- Closes the opening low in the front of a toy robot's chest, so that the gears behind do not show. It should look like an air intake.
- Datum: axis of two 2.1 mm holes, 3.5 mm deep, that face each other in the body halves; their faces are 10.05 mm either side of the mid-plane. The halves close on the hood from the sides.
- Edges of the opening there: 1.3 mm above and 2.8 mm behind the datum.
- A gear of 10.4 mm tip radius turns 11.2 mm behind and 7.3 mm above, between 6.5 and 8 mm right of the mid-plane.
- On each side a round lug of 3.3 mm radius stands 5 mm ahead and 7.2 mm below, 8.5 to 10.5 mm out.
- No load but handling. 50,000 a year.

Since the body halves close from the sides, they can hold the hood without a screw. Two 2 mm pegs stand 3 mm out of its flanks into the holes, and its 20 mm width fills the space between the bosses with 0.05 mm a side.

It is a small ABS moulding with 1.2 mm walls: a roof, a back and two sides, open in front and below like an intake. The open bottom lets the core draw straight down, and the mould parts at the height of the pegs.

Two neighbours cut into the box. The gear would all but rub on the square top rear edge, so a 1 mm bevel there leaves 0.6 mm. The side walls would run into the round lugs if they dropped straight from the roof's front, so their front edges slope back and clear the lugs by about 1.2 mm.

The model, in build123d:

```python
"""Hood. The intake under the chest, held between the halves.

X points to the rear, Y to the right from the mid-plane, Z up. The brief's datum, the axis of the pegs and their holes, lies at X -20.4, Z 20.2.
"""

import math
from build123d import *

THIN = 1.2  # ribs, bosses and small shells
DRAFT = 1
FINE = 0.6  # draft of ribs, bosses and bores
LEAD = 0.3  # lead-in chamfer


def lean(height, angle=DRAFT):
    return abs(height) * math.tan(math.radians(angle))


HOOD_W, HOOD_TOP, HOOD_BOTTOM, HOOD_BACK, HOOD_PEG, HOOD_PEG_D = 10, 21.4, 13, -17.7, (-20.4, 20.2), 2
HOOD_FRONT = [(-24, HOOD_TOP), (-24, HOOD_TOP - THIN), (-21, 14.2), (-19.6, HOOD_BOTTOM)]
HOOD_BEVEL = 1  # of its top rear edge, which the gear behind it passes


def outline(*points):
    """A closed outline in the open sketch, anticlockwise whichever way it is listed."""
    if sum(a[0] * b[1] - a[1] * b[0] for a, b in zip(points, points[1:] + points[:1])) < 0:
        points = points[::-1]
    with BuildLine() as line:
        for last, point, following in zip(points[-1:] + points[:-1], points, points[1:] + points[:1]):
            if len(point) == 3:
                ThreePointArc(last, point[:2], following)
            elif len(last) == 2:
                Line(last, point)
    make_face(line.edges())


def pad(z0, z1, draft=DRAFT, mode=Mode.ADD, on=Plane.XY, sketch=None):
    """Extrudes the last sketch from z0 to z1, narrowing toward z1."""
    prisms = extrude(sketch, abs(z1 - z0), mode=Mode.PRIVATE).solids()
    if draft:
        prisms = [prism.draft(prism.faces().filter_by(Plane.XY, reverse=True), Plane.XY, draft) for prism in prisms]
    add([on.location * Pos(0, 0, z0) * (prism if z1 > z0 else prism.mirror(Plane.XY)) for prism in prisms], mode=mode)


def pocket(z0, z1, draft=DRAFT, on=Plane.XY):
    pad(z0, z1, draft, Mode.SUBTRACT, on)


def turned(*points, arc=(0, 360), mode=Mode.ADD, on=Plane.XY):
    """Revolves an outline of (radius, z) about Z."""
    with BuildSketch(Plane.XZ) as section:
        outline(*points)
    solid = revolve(section.sketch, Axis.Z, arc[1] - arc[0], mode=Mode.PRIVATE)
    add(on.location * Rot(0, 0, arc[0]) * solid, mode=mode)


def peg(d, z0, z1, draft=FINE, lead=0, on=Plane.XY):
    """A round boss of diameter d at its root z0."""
    r, way = d / 2 - lean(z1 - z0, draft), math.copysign(1, z1 - z0)
    turned((0, z0), (d / 2, z0), *([(r, z1 - way * lead), (r - lead, z1)] if lead else [(r, z1)]), (0, z1), on=on)


def slab(x, y, z, mode=Mode.ADD):
    with Locations((min(x), min(y), min(z))):
        Box(abs(x[1] - x[0]), abs(y[1] - y[0]), abs(z[1] - z[0]), align=Align.MIN, mode=mode)


def strip(x, y, mode=Mode.ADD):
    Polygon((min(x), min(y)), (max(x), min(y)), (max(x), max(y)), (min(x), max(y)), mode=mode)


def both(half):
    return -half, half


eave = HOOD_TOP - THIN
with BuildPart() as hood:
    with BuildSketch():
        strip((HOOD_FRONT[0][0] - 1, HOOD_BACK), both(HOOD_W))
    pad(eave, HOOD_BOTTOM, FINE)
    slab((HOOD_FRONT[0][0], HOOD_BACK), both(HOOD_W), (eave, HOOD_TOP))
    with BuildSketch():
        strip((HOOD_FRONT[0][0] - 2, HOOD_BACK - THIN), both(HOOD_W - THIN))
    pocket(HOOD_BOTTOM, eave, FINE)
    with BuildSketch(Plane.XZ):
        outline(*HOOD_FRONT, (0, HOOD_BOTTOM), (0, HOOD_TOP))
    extrude(amount=HOOD_W + 1, both=True, mode=Mode.INTERSECT)
    chamfer(hood.edges().filter_by(Axis.Y).group_by(Axis.Z)[-1].sort_by(Axis.X)[-1], HOOD_BEVEL)
    for side in (-1, 1):
        with Locations((HOOD_PEG[0], 0, HOOD_PEG[1])):
            peg(HOOD_PEG_D, side * (HOOD_W - 0.5), side * (HOOD_W + 3), 0, LEAD, Plane.XZ)

result = hood.part
```
